- Closes the back of a 46 mm robot joint, takes heat from its driver, and is clamped under a rear bracket when one is fitted.
- Datum: the seam with the body tube, positive rearward; angles from the power plug.
- Four lugs end at 2 mm, inside a 42.9 mm circle. On 38.5 mm they have M3 threads at 45° and every 90° for the bracket, and M2 threads at 61°, 151°, 209° and 299° for this cover.
- The bracket's face lies at 4 mm. No screw head may stand above it.
- Three pairs of transistors, 3.3 × 7.3 mm a pair, end at 0.7 mm, centred 11.4 mm from the axis at 90°, 180° and 270°. Soft heat pads, 4 × 7.6 × 1.5 mm, go on them and want a squeeze of about 0.35 mm.
- Two bus sockets, 5.75 × 4.25 mm, reach 3.9 mm; centres 8.2 mm from the axis toward 180° and 8.3 mm to each side.
- Indoors, visible. 20,000 a year.

The transistors need metal close behind them, and the back needs windows and raised pads: a die casting in A380 gives all of these at once. Only the screw holes are drilled.

- The cover is 4 mm deep. Its outer ring is 2 mm thick and rests on the lugs, so bracket screws clamp solid metal.
- The M2 holes are countersunk to 4.6 mm, and the heads end just below the face. The M3 screws pass through 3.4 mm holes.
- Inside the ring the floor thins to 1.3 mm, which leaves height for parts on the board.
- Three pedestals, 4.5 × 8.1 mm, come down to 1.85 mm and squeeze each pad to 1.15 mm. At 3 W/mK over 22 mm² of transistor that is about 18 K/W a pair.
- The windows clear the bus sockets by at least 0.25 mm a side.

Walls, pedestals and windows are drafted. The cover is painted black.

CAD program (CadQuery, mm):

```python
"""Rear cover."""

from math import copysign, cos, radians, sin, tan
import cadquery as cq

BODY_D, BODY_L = 46, 44
SEAM_Z = 40
CLEAR = {2: 2.4, 2.5: 2.9, 3: 3.4}  # ISO 273 medium
SMALL_M = 2
SINK_D = 4.6
PHASE_ANGLES = (90, 180, 270)
REAR_ANGLE = 135
DRAFT = 2
LUGS = 4
LUG_END_Z = 42
BACK_M = 3
BACK_PCD = 38.5
LUG_HOLE_ANGLE = 8  # rear mounting thread to one side of a lug, cover screw to the side away from the power socket
BOARD_T = 1.2
BOARD_Z = 38.5
BOARD_TOP_Z = BOARD_Z + BOARD_T
FET_R = 11.4
FET_H = 1
CAN_X = -8.2
CAN_Y = 8.3
CAN_L = 5.75
CAN_W = 4.25
COVER_L, COVER_CHAMFER = BODY_L - SEAM_Z, 0.3
COVER_BORE = 43.2
COVER_FLOOR = 1.3
COVER_DISH_D = 33
WINDOW_GAP, WINDOW_FILLET, CAST_FILLET = 0.5, 0.8, 0.5
PAD_L = 7.6
PAD_W = 4
PAD_T = 1.5
PAD_SQUEEZE = 0.35


def polar(radius, angle):
    return radius * cos(radians(angle)), radius * sin(radians(angle))


def spaced(count, first=0):
    return [first + k * 360 / count for k in range(count)]


BACK_ANGLES = spaced(LUGS, REAR_ANGLE - 180)
LUG_ANGLES = [a + copysign(LUG_HOLE_ANGLE, sin(radians(a))) for a in BACK_ANGLES]
BACK_POINTS = [polar(BACK_PCD / 2, a) for a in BACK_ANGLES]
COVER_POINTS = [polar(BACK_PCD / 2, 2 * lug - a) for lug, a in zip(LUG_ANGLES, BACK_ANGLES)]
CAN_POINTS = [(CAN_X, CAN_Y), (CAN_X, -CAN_Y)]


def half_section(*corners):
    """A closed profile to revolve about Z, from corners given as (diameter, z)."""
    return cq.Workplane("XZ").polyline([(d / 2, z) for d, z in corners]).close()


def cover_hollow():
    """The cover's inside, from its rim to the axis."""
    ring, floor = LUG_END_Z - SEAM_Z, COVER_L - COVER_FLOOR
    return [(COVER_BORE + 4 * ring * tan(radians(DRAFT)), 0), (COVER_BORE, ring), (COVER_DISH_D, ring), (COVER_DISH_D - 1.4, floor), (0, floor)]


def cover_casting():
    """The rear cover before it is drilled."""
    floor = COVER_L - COVER_FLOOR
    pedestal = BOARD_TOP_Z + FET_H + PAD_T - PAD_SQUEEZE - SEAM_Z
    back = BODY_D - COVER_L * tan(radians(DRAFT))
    cover = (
        half_section((BODY_D, 0), (back, COVER_L), (0, COVER_L), *reversed(cover_hollow()))
        .revolve(360, (0, 0), (0, 1))
        .edges(">Z").chamfer(COVER_CHAMFER)
        .edges("%CIRCLE").filter(lambda e: abs(2 * e.radius() - COVER_BORE) < 1e-3)
        .fillet(CAST_FILLET)
    )

    # pedestals over the half bridges
    pads = (
        cq.Sketch()
        .push([cq.Location((*polar(FET_R, a), 0), (0, 0, 1), a) for a in PHASE_ANGLES])
        .rect(PAD_W + WINDOW_GAP, PAD_L + WINDOW_GAP)
        .reset().vertices().fillet(WINDOW_FILLET)
    )
    pedestals = (
        cq.Workplane("XY", origin=(0, 0, pedestal))
        .placeSketch(pads)
        .extrude(floor - pedestal, taper=-2 * DRAFT)
    )
    cover = (
        cover.union(pedestals)
        .edges().filter(lambda e: abs(e.Center().z - floor) < 0.01)
        .fillet(CAST_FILLET)
    )

    # windows for the bus sockets
    sockets = (
        cq.Sketch()
        .push(CAN_POINTS)
        .rect(CAN_L + WINDOW_GAP, CAN_W + WINDOW_GAP)
        .reset().vertices().fillet(WINDOW_FILLET / 2)
    )
    windows = cq.Workplane("XY").placeSketch(sockets).extrude(COVER_L, taper=-2 * DRAFT)
    return cover.cut(windows)


result = (
    cover_casting()
    .faces(">Z").workplane(origin=(0, 0, COVER_L))
    .pushPoints(COVER_POINTS)
    .cskHole(CLEAR[SMALL_M], SINK_D, 90, BODY_L - LUG_END_Z)
    .pushPoints(BACK_POINTS)
    .hole(CLEAR[BACK_M], BODY_L - LUG_END_Z)
)
```
